A depth camera hangs under the nose of a quadcopter, and I need what holds it. Measure forward from the aircraft's centre and down from the underside of the upper frame plate.

That plate is 1.5 mm thick and ends 73 mm forward. M3 screws come down through it 64 mm forward, 12 mm to either side. It also has two slots, 6.5 x 3.5 mm, 53 mm forward and 22.5 mm to either side, for a second hold in case the first lets go. A lower plate, about 20 mm down, ends 52.5 mm forward within 31 mm to either side; farther out it reaches 70 mm forward. Right under the upper plate, 13 mm to the right, a rubber grommet's flange, 2 mm thick, reaches 54.5 mm forward. Stay ahead of both.

The camera weighs 70 g. Its flat back has two M3 threads, 4 mm deep and 45 mm apart. The middle between them belongs 65.5 mm forward and 25 mm down, with the camera looking 30 degrees below level. Expect 3 g. We make 20 a year.

At 3 g the camera pulls with only about 2 N, so plastic will do. The slanted face and the pockets behind it suit powder-printed PA12, with no tooling for 20 pieces.

The bracket is a block 62 mm wide, from 55 to 73 mm forward. It stays 2.5 mm clear of the lower plate and 0.5 mm clear of the grommet, and ends flush with the upper plate. Its lower front is cut at 30 degrees to aim the camera.

Behind that face the wall is 3 mm, so an M3 x 6 screw gets 3 mm into the camera's 4 mm thread. Two 6.5 mm channels let the screws and a driver in from the back. Between them the block is hollowed out over 33 mm to save mass.

Threaded inserts in the top take the plate's screws. In case one pulls out, a channel on each side carries a cable tie round the plate's nose and through its slot.

The model, in CadQuery:

```python
"""Camera bracket. It hangs under the upper plate's nose and aims the camera down. Forward is -y from the aircraft's centre; z is the height above the floor, and the upper plate's underside is z = 177."""

import math
import cadquery as cq

PLATE, FRAME_T = 2, 1.5
M3_HOLE = 3.4
INSERT_D = 4
INSERT_HOLE_L = 6.5
LEAD_IN = 0.3
TRAY_Z = 93.5
TRAY_POST_L = 60
ARM_H = 20
LOWER_Z = TRAY_Z + PLATE + TRAY_POST_L
ARM_Z = LOWER_Z + FRAME_T
UPPER_Z = ARM_Z + ARM_H
NOSE_Y = -73
CAMERA_TILT, CAMERA_BACK, CAMERA_HOLES = 30, (0, -65.5, 152), 45  # the D435's two M3 holes
CAMERA_L = 25
BRACKET_W, BRACKET_BACK, BRACKET_SCREWS, BRACKET_SCREW_Y, BRACKET_WALL = 62, -55, 24, -64, 3
TIE_W = 2.5
TIE_T = 1
BRACKET_TIE_Z = 168
BRACKET_POINTS = [(s * BRACKET_SCREWS / 2, BRACKET_SCREW_Y) for s in (-1, 1)]
CAMERA = cq.Plane(
    origin=CAMERA_BACK,
    xDir=(1, 0, 0),
    normal=(0, -math.cos(math.radians(CAMERA_TILT)), -math.sin(math.radians(CAMERA_TILT))),
)

face = lambda up, out=0: CAMERA.toWorldCoords((0, up, out)).toTuple()[1:]
sine, cosine = math.sin(math.radians(CAMERA_TILT)), math.cos(math.radians(CAMERA_TILT))
top, bottom = (CAMERA_BACK[1] - NOSE_Y) / sine, -9

bracket = (
    cq.Workplane("YZ")
    .polyline([
        (NOSE_Y, UPPER_Z),
        face(top),
        face(bottom),
        face(bottom, (face(bottom)[0] - BRACKET_BACK) / cosine),
        (BRACKET_BACK, UPPER_Z),
    ])
    .close()
    .extrude(BRACKET_W / 2, both=True)
)
hollow = (  # hollowed from behind
    cq.Workplane("YZ")
    .polyline([
        face(top - 1, -BRACKET_WALL),
        face(bottom + BRACKET_WALL, -BRACKET_WALL),
        face(bottom + BRACKET_WALL, -CAMERA_L),
        (0, face(top - 1, -BRACKET_WALL)[1]),
    ])
    .close()
    .extrude(CAMERA_HOLES / 2 - 2 * BRACKET_WALL, both=True)
)

sides = [(-CAMERA_HOLES / 2, 0), (CAMERA_HOLES / 2, 0)]
wall = cq.Workplane(CAMERA).workplane(offset=-BRACKET_WALL)
screw_holes = wall.pushPoints(sides).circle(M3_HOLE / 2).extrude(BRACKET_WALL)
head_holes = wall.pushPoints(sides).circle(3.25).extrude(-CAMERA_L, combine=False)
tie_slots = (
    cq.Workplane("XY", origin=(0, BRACKET_SCREW_Y, BRACKET_TIE_Z))
    .pushPoints(sides)
    .rect(TIE_W + 1, CAMERA_L)
    .extrude(-(TIE_T + 1))
)

result = (
    bracket.cut(hollow)
    .cut(screw_holes)
    .cut(head_holes)
    .cut(tie_slots)
    .copyWorkplane(cq.Workplane("XY", origin=(0, 0, UPPER_Z)))
    .pushPoints(BRACKET_POINTS)
    .cskHole(INSERT_D, INSERT_D + 2 * LEAD_IN, 90, depth=INSERT_HOLE_L)
)
```
